- Holds a suction cup away from a robot's tool face, and carries the vacuum ejector beside it.
- Datum: the end at the robot.
- That end stands in a round socket, 29.2 mm across and 2 mm deep, and is pulled in by one central M8 screw that reaches 15.5 mm into it.
- The other end takes the cup's hollow stem, with an M8 thread 8 mm long, coated with sealant. It should lie 150 to 170 mm from the datum.
- Ejector: 76 × 16 × 10 mm, centred 58 mm from the datum, with its face 13 mm from the axis. Two M3 screws at 30 and 72 mm; suction port with O-ring at 89 mm.
- Vacuum of 0.6 bar must pass from port to stem without leaking.
- Load: 15 N at the cup.
- Needed: 300 per year.

Three things have to stay airtight and in line: port, passage and stem. A solid bar does this without a joint. It is drawn 6061 bar, 29 mm across to suit the socket, and faced to 160 mm.

A flat 78 mm long, milled 13 mm from the axis, seats the ejector. It is 12.8 mm wide, so the 16 mm body overhangs a little on each side, while the port's O-ring lies on the middle.

The passage is drilled from the cup's end at 6.75 mm, which is also the M8 tapping size, so one drill serves thread and air. It stops 74 mm deep, just past a 3 mm cross hole under the port. The rest stays solid, which keeps the volume to be evacuated small and leaves metal for the ejector's screws and the M8 thread, 18 mm deep, at the robot's end.

With the bar and its flat alone, no air could pass and nothing could be screwed on. So the program also cuts these holes: on the axis, the M8 thread 18 mm deep at the robot's end, and at the cup's end the 6.75 mm passage, 74 mm deep and tapped M8 for its first 11 mm; on the flat's middle line, two M3 threads 6 mm deep at 30 and 72 mm from the datum, and the 3 mm cross hole at 89 mm, 11 mm deep, which opens into the passage.

CAD program (OpenSCAD, mm):

```openscad
// Tool tube. z runs from the robot's tool face toward the cup: the datum end lies at z = 9, the cup's end at z = 169. The flat faces -x.

$fn = 96;

LEAD_IN = 0.4;
ADAPTER_T = 11;
TOOL_TUBE_D = 29;
TOOL_TUBE_L = 158;
TOOL_TUBE_SINK = 2;
EJECTOR_FLAT = 13;
EJECTOR = [10, 16, 76];
EJECTOR_Z = 56;

TUBE_START = ADAPTER_T - TOOL_TUBE_SINK;
TUBE_END = ADAPTER_T + TOOL_TUBE_L;
TOOL_TUBE_BORE = 6.75;

PITCH_M3 = 0.5;
PITCH_M8 = 1.25;

lead = 0.5;  // how far a cutter stands out of its hole's mouth
eps = 0.3;   // how far a through hole reaches into the one it opens into

// A hole that opens into another one. A thread is drawn at its outside diameter.
module through_hole(d, depth) {
    translate([0, 0, -lead])
        cylinder(d = d, h = depth + lead + eps);
}

// A blind tapped hole, with its tap drill going on below the thread.
module blind_tap(d, depth, pitch) {
    r = d / 2;
    core = r - pitch / 2;
    tap_drill_depth = depth + 2 * pitch;
    rotate_extrude()
        polygon([
            [0, -lead], [r, -lead], [r, depth],
            [core, depth], [core, tap_drill_depth],
            [0, tap_drill_depth + core * tan(20)]
        ]);
}

// A blind drilled hole with the drill's point.
module blind_drill(d, depth) {
    r = d / 2;
    rotate_extrude()
        polygon([[0, -lead], [r, -lead], [r, depth], [0, depth + r * tan(31)]]);
}

// The turned outside, with its end edges chamfered.
module turned_tube() {
    r = TOOL_TUBE_D / 2;
    rotate_extrude()
        polygon([
            [0, TUBE_START], [r - LEAD_IN, TUBE_START], [r, TUBE_START + LEAD_IN],
            [r, TUBE_END - LEAD_IN], [r - LEAD_IN, TUBE_END], [0, TUBE_END]
        ]);
}

module ejector_flat() {
    length = EJECTOR[2] + 2;
    translate([-EJECTOR_FLAT - 10, -TOOL_TUBE_D / 2, EJECTOR_Z + ADAPTER_T - length / 2])
        cube([10, TOOL_TUBE_D, length]);
}

difference() {
    turned_tube();
    ejector_flat();

    // the robot's screw
    translate([0, 0, TUBE_START])
        blind_tap(8, 18, PITCH_M8);

    // the cup's stem
    translate([0, 0, TUBE_END])
        rotate([180, 0, 0])
            through_hole(8, 11);

    // the passage goes on from the thread, to 74 deep
    translate([0, 0, TUBE_END - 11])
        rotate([180, 0, 0])
            blind_drill(TOOL_TUBE_BORE, 63);

    // the ejector's screws
    for (z = [30, 72])
        translate([-EJECTOR_FLAT, 0, TUBE_START + z])
            rotate([0, 90, 0])
                blind_tap(3, 6, PITCH_M3);

    // from the suction port into the passage
    translate([-EJECTOR_FLAT, 0, TUBE_START + 89])
        rotate([0, 90, 0])
            through_hole(3, 11);
}
```
